- Lifts a lashing eye on a carrier's deck, so that its foot is about level with the side kerbs, 34 mm above the deck panel.
- The eye's foot is 112 mm long and 20 mm wide, with two M6 bolts 94 mm apart. They run through foot, riser and panel into the deck plate below.
- A strap pulls with up to 2 kN in any direction, 64 mm above the eye's foot. A level pull across the foot is the worst.
- The panel's edge is 23 mm from the bolt line on one side.
- Outdoors, in mud and rain; hands and straps rub on it.
- Two per vehicle, 200 a year.

Raising the eye lengthens the lever of the strap, so the block must also widen the stance.

A level 2 kN pull tips the eye on its own foot with 2,000 × 64 = 128 N m. Over half the 20 mm width that puts 6.4 kN on each bolt. At the deck plate, below the riser, the 4 mm panel and a 2 mm shim, the moment grows to 2,000 × 105 = 210 N m. With a 30 mm wide block and shim each bolt takes 210 / 0.015 / 2 = 7.0 kN, a tenth more, so the riser adds little to the bolts' load. Half of 30 mm also stays inside the 23 mm to the panel's edge.

The block is 112 × 30 × 35 mm, as long as the eye's foot and within 1 mm of the kerbs' height. It is sawn from solid 6061-T6 bar and drilled with two 6.6 mm holes. A hollow section would save little weight and could be crushed by the bolts.

Sawn edges would cut hands and fray straps. So a corner-rounding cutter takes the top edges and the upright corners to 2 mm, and the lower edges and the holes are deburred. That leaves a flat 26 mm wide under the 20 mm foot, and the full 30 mm on the panel, so the bolts' loads stay as they are. At each end the eye's foot overhangs the rounded edge by 2 mm; the eye's designer is asked to have the foot's lower edges deburred too.

The part in CadQuery (millimetres):

```python
"""Clamp riser."""

import cadquery as cq

CLAMP_BASE = (112, 12)
CLAMP_BOLTS = 94
RISER_W = 30
RISER_H = 35
EDGE_R = 2  # where hands and straps rub; the lower edges and the holes are deburred
CLEAR = {3: 3.4, 4: 4.5, 5: 5.5, 6: 6.6, 8: 9, 10: 11, 12: 13.5}  # ISO 273 clearance holes


riser = (
    cq.Workplane("XY")
    .box(CLAMP_BASE[0], RISER_W, RISER_H)
    .edges(">Z or |Z")
    .fillet(EDGE_R)  # top edges and upright corners
    .faces(">Z")
    .workplane(origin=(0, 0, 0))
    .rarray(CLAMP_BOLTS, 1, 2, 1)
    .hole(CLEAR[6])
)

result = riser
```
